Where three leads leave a sealed controller case and enter a drone's arm, something has to keep water out and the leads off the metal edges, under constant vibration. They pass an 18 mm hole through a flat 0.76 mm tray, then, 0.5 mm under it, the crown of a 57.15 mm tube and a sleeve inside that tube with a 52 mm bore, both drilled 18 mm in line. Two leads are 5.5 mm thick and one is 4 mm; 1200 seals are needed a year.

EPDM stands weather and stretches over the leads, and 1200 a year justify a small mould.

The plug is 18.4 mm across, so all three 18 mm holes squeeze it. A 22 mm flange, 1 mm thick, stops it on the tray. Its length follows from the curved tube: at the sides of the hole the sleeve's inner edge lies 5.4 mm under the tray's top. At 6.5 mm the plug stands at least 1 mm past that edge all round, so no lead touches metal.

The holes are nine tenths of their leads, 4.95 and 3.6 mm, and grip without a clamp. They sit in a triangle with at least 2 mm of rubber between them. A 0.5 mm chamfer at the foot helps the plug into the holes.

Friction alone wouldn't keep the seal from sliding back into the case. It already sits in the tray, with the case shut, when the controller is lowered onto the arm. The tube and the sleeve then squeeze more than 2 mm of the plug's length and the tray only 0.76 mm, so they would push an unbonded seal up out of the tray. The flange's underside, a ring 2 mm wide, is therefore bonded to the tray all round with an instant adhesive for EPDM, before the leads are threaded. Both faces are first wiped clean of grease and mould release.

The part in FreeCAD (millimetres):

```python
"""Lead seal. Goes through the tray, the tube and its doubler, with z = 0 on the tray, and grips the controller's three leads."""

import FreeCAD as App
import Part
from FreeCAD import Vector

LEAD_IN = 0.5  # chamfer at the plug's foot
LEAD_D = 18
LEAD_SEAL_LEN = 6.5
SUPPLY_D = 5.5
SIGNAL_D = 4
LEAD_GRIP = 0.9
SUPPLY_LANES = [(3.5, -2), (-3.5, -2)]
SIGNAL_LANE = (0, 5)

flange = Part.makeCylinder(LEAD_D / 2 + 2, 1)  # the flange, its underside bonded to the tray
plug = Part.makeCylinder(LEAD_D / 2 + 0.2, LEAD_SEAL_LEN, Vector(0, 0, -LEAD_SEAL_LEN))
foot = [e for e in plug.Edges if e.CenterOfMass.z < -LEAD_SEAL_LEN + 0.01]
plug = plug.makeChamfer(LEAD_IN, foot)
seal = flange.fuse(plug).removeSplitter()

holes = []
for d, places in ((SUPPLY_D, SUPPLY_LANES), (SIGNAL_D, [SIGNAL_LANE])):
    for x, y in places:
        holes.append(Part.makeCylinder(LEAD_GRIP * d / 2, LEAD_SEAL_LEN + 3, Vector(x, y, -LEAD_SEAL_LEN - 1)))

result = seal.cut(holes)
Part.show(result)
```
